A bell crank in a car door handle turns 44 degrees at each opening, 100,000 times in its life, and needs a shaft. Two plastic lugs, 3.8 mm thick, carry it in plain holes of 5.1 mm; their outer faces are 45.3 mm apart. Between them sits the crank's zinc hub, 37.1 mm long with a 5.2 mm bore and 0.3 mm free at each end. The worst load comes when someone pulls with 500 N on a latch that jams near the end of its stroke: if everything else holds, the front lug then sees about 630 N across the shaft. The shaft must go in from one end after the crank is in place, and must not work its way out. The inside of a door is damp and salty. 100,000 a year.

The holes fix the diameter at 5 mm. At the front lug 630 N gives 32 MPa in shear. Even with 4 mm of lever between lug and hub, bending is 630 x 4 / 12.3 = 205 MPa. Soft cold-heading steel, C10C, bears that, and it lets the head be upset and the groove rolled with hardly any waste. Zinc plating guards against the damp.

An 8 mm head, 1.5 mm high, stops the shaft at one lug. Beyond the other lug a 4 mm groove takes a standard E-clip. The groove starts 45.5 mm below the head, so the clip has 0.2 mm of end play and never pinches the lugs. The shank runs 2.5 mm past the lug, which leaves metal behind the groove, and its end is rounded to find the holes.

CAD program (OpenSCAD, mm):

```openscad
// Crank shaft.

$fn = 96;

LUG_XS = [-89, -47.5];
LUG_T = 3.8;
PIN_D = 5;
HEAD_D = 8;
HEAD_H = 1.5;
PIN_TAIL = 2.5;
PIN_GROOVE = 4;
END_PLAY = 0.2;
CIRCLIP_T = 0.7;
LUG_SPAN = LUG_XS[1] - LUG_XS[0] + LUG_T;
FILLET = 0.5;
eps = 0.01;

// Where the E-clip's groove starts and ends, below the head of a pin.
function pin_groove(grip) =
    [-grip - END_PLAY, -grip - END_PLAY - CIRCLIP_T - 0.05];

// A rod that stands on z = 0, its top edge rounded.
module rounded_rod(d, h, r) {
    rotate_extrude()
        hull() {
            square([d / 2, h - r]);
            square([d / 2 - r, h]);
            translate([d / 2 - r, h - r]) circle(r);
        }
}

module head() {
    rounded_rod(HEAD_D, HEAD_H, FILLET);
}

module shank() {
    mirror([0, 0, 1]) rounded_rod(PIN_D, LUG_SPAN + PIN_TAIL, FILLET);
}

module groove() {
    span = pin_groove(LUG_SPAN);
    start = span[0];
    end = span[1];
    translate([0, 0, end])
        difference() {
            cylinder(d = HEAD_D, h = start - end);
            translate([0, 0, -eps])
                cylinder(d = PIN_GROOVE, h = start - end + 2 * eps);
        }
}

union() {
    head();
    difference() {
        shank();
        groove();
    }
}
```
